- Purpose: narrow the gap beside a withdrawable breaker, so that someone in front can't reach straight past its side.
- Datum: the outer face of the breaker's steel side sheet for x, the chassis' front for y, the rail's running face for z.
- Cabinet posts stand at x 41. The breaker rolls past them with 0.5 mm of side play. They end at y 0 when it stands in its test position, and at y -200 in service; behind them the compartment's walls stand at x 111.
- On the side sheet only the strip between y 20 (a front cover) and y 59 (a bearing flange) is free.
- The rail's upper flange reaches z 46 and lies under this part's path.
- Above z 490 another shield carries on, with its edge at x 32.
- No load but a hand's push.
- Both sides of each breaker need one: 1200 a year.

A plain angle of 2 mm cold-rolled steel is enough, laser cut and bent once. Its web stands out 32 mm from the side sheet, in line with the shield above. That leaves 9 mm to the posts: narrower than a finger, yet ample for 0.5 mm of side play. It bars a straight reach only: racked in, the wing stands behind the posts, 79 mm from the compartment's wall, and an arm can bend round it. So the door must stay locked while the breaker is in service.

The web is welded to the side sheet with its rear face at y 52, 7 mm in front of the bearing flange. Its free edge is bent forward to a 28 mm flange, which keeps 435 mm of thin sheet straight under a push. The flange ends at y 24.

The wing runs from z 55 to 490, so it passes 9 mm over the rail's flange and meets the upper shield's level. It has no holes and is the same for both sides.

The foot sets the length of 435 mm. A wing of 408 mm ends at z 82: over the rail's flange a window 36 mm high and 41 mm wide stays open, and fingers go straight through. At z 55 the gap over the flange is 9 mm, the same as to the posts.

The model, in CadQuery:

```python
"""Shield wing.

x is the brief's. y 0 is the web's rear face, at the brief's y 52; z 0 is the middle of the length, at the brief's z 272.5.
"""

import cadquery as cq

T = 2
CASE_HALF = 283
CASE_T = 4
SIDE_X = CASE_HALF + CASE_T
SHIELD_HALF = 319
WING_L = 435

WIDTH = SHIELD_HALF - SIDE_X

# The section of a bent sheet; the inside radius is one thickness.
result = (
    cq.Workplane("XY")
    .polyline([(0, 0), (WIDTH, 0), (WIDTH, -28), (WIDTH - T, -28), (WIDTH - T, -T), (0, -T)])
    .close()
    .extrude(WING_L / 2, both=True)
    .edges(cq.selectors.NearestToPointSelector((WIDTH, 0, 0)))
    .fillet(2 * T)
    .edges(cq.selectors.NearestToPointSelector((WIDTH - T, -T, 0)))
    .fillet(T)
)
```
